A pressure tester lets its gas out through a tyre valve core. We need the piece that holds this core in the tester's body and carries a cap with the push button. Users change the core themselves.

Heights are from the body's flat, outward positive. The body has a port with thread 8V1 (7.7 x 0.794), 5.7 deep, then a 7 mm hole whose 118 degree floor starts at -6.9 and opens into a 5 mm pocket. The cap has the same 8V1 thread over its first 3.9 mm and lands on the flat.

The core's top must lie at +2.5. It has thread 5V1 (5.2 x 0.705), 2.6 long, and seals on a 17 degree cone that narrows from 4.5 to 3.9 mm between 5.3 and 7.3 below its top. The button must come to a stop at +2.7. Pressure is 20.7 bar. The joint to the body is permanent, made with sealant.

Since the port and the cap have the same thread, one 8V1 thread can serve both: a plain nipple, mostly in the body, with 2.7 mm standing out. I turn it from C360 brass, unplated, as it is hidden.

It runs from +2.7, where its end stops the button, to -7.35. The nose is 6.5 mm across and chamfered to the floor's 118 degrees, so it lands there and sets the height of everything above it. The outer thread ends at -4.5, before the port's last threads.

Inside, the core's thread runs 4.2 mm below the core's top, past its own 2.6, so that it can be drawn down until the cone seals. Thread and cone are cut in one chucking and share an axis. Below them a 3.9 mm throat leads to the pocket. There are 1.25 mm between the two thread diameters.

A slot 1.5 wide and 1 deep lets a screwdriver drive it home.

The model, in FreeCAD:

```python
"""Release housing. A threaded nipple round the core, with a slot for the screwdriver."""

from math import radians, tan

import FreeCAD as App
import Part
from FreeCAD import Vector

V8 = (7.7, 0.794)
V5 = (5.2, 0.705)
CORE_TAP_L = 4.2  # past the core's thread by the tap's lead and 0.5 to draw the seal tight
SEAT_D, THROAT_D, SEAT_TOP, SEAT_FOOT = 4.5, 3.9, 5.3, 7.3
RELEASE_DRILL_L = 6.9
V8_DRILL = 7
HOUSING_TOP, HOUSING_THREAD_END, HOUSING_NOSE_D, RELEASE_CORE_Z = 2.7, -4.5, 6.5, 2.5
DRIVE_W = 1.5
DRIVE_DEPTH = 1


def chamber(mouth, z, way):
    """Thread and seat for a valve core whose thread starts at z; way is the direction into the piece."""
    thread_end = z + way * CORE_TAP_L
    return [(V5[0], mouth), (V5[0], thread_end), (SEAT_D, thread_end), (SEAT_D, z + way * SEAT_TOP), (THROAT_D, z + way * SEAT_FOOT)]


def point(d):
    """Length of a 118 degree drill point."""
    return d / 2 / tan(radians(59))


HOUSING_NOSE = [(d, -RELEASE_DRILL_L - point(V8_DRILL - d)) for d in (HOUSING_NOSE_D - 1, HOUSING_NOSE_D)]  # lands on the port's conical floor
HOUSING = HOUSING_NOSE + [(HOUSING_NOSE_D, HOUSING_THREAD_END - 0.6), (V8[0], HOUSING_THREAD_END), (V8[0], HOUSING_TOP - 0.4), (V8[0] - 0.8, HOUSING_TOP)]


def half_section(outline):
    """The wire between a turned outline and the z axis."""
    points = [(0, outline[0][1]), *[(d / 2, z) for d, z in outline], (0, outline[-1][1])]
    return Part.makePolygon([Vector(x, 0, z) for x, z in points + points[:1]])


bore = Part.Face(half_section(chamber(HOUSING_TOP, RELEASE_CORE_Z, -1) + [(THROAT_D, HOUSING[0][1])])).revolve(Vector(0, 0, 0), Vector(0, 0, 1), 360)
slot = Part.makeBox(2 * V8[0], DRIVE_W, 2 * DRIVE_DEPTH, Vector(-V8[0], -DRIVE_W / 2, HOUSING_TOP - DRIVE_DEPTH))

result = Part.Face(half_section(HOUSING)).revolve(Vector(0, 0, 0), Vector(0, 0, 1), 360).cut(bore).cut(slot)
Part.show(result)
```
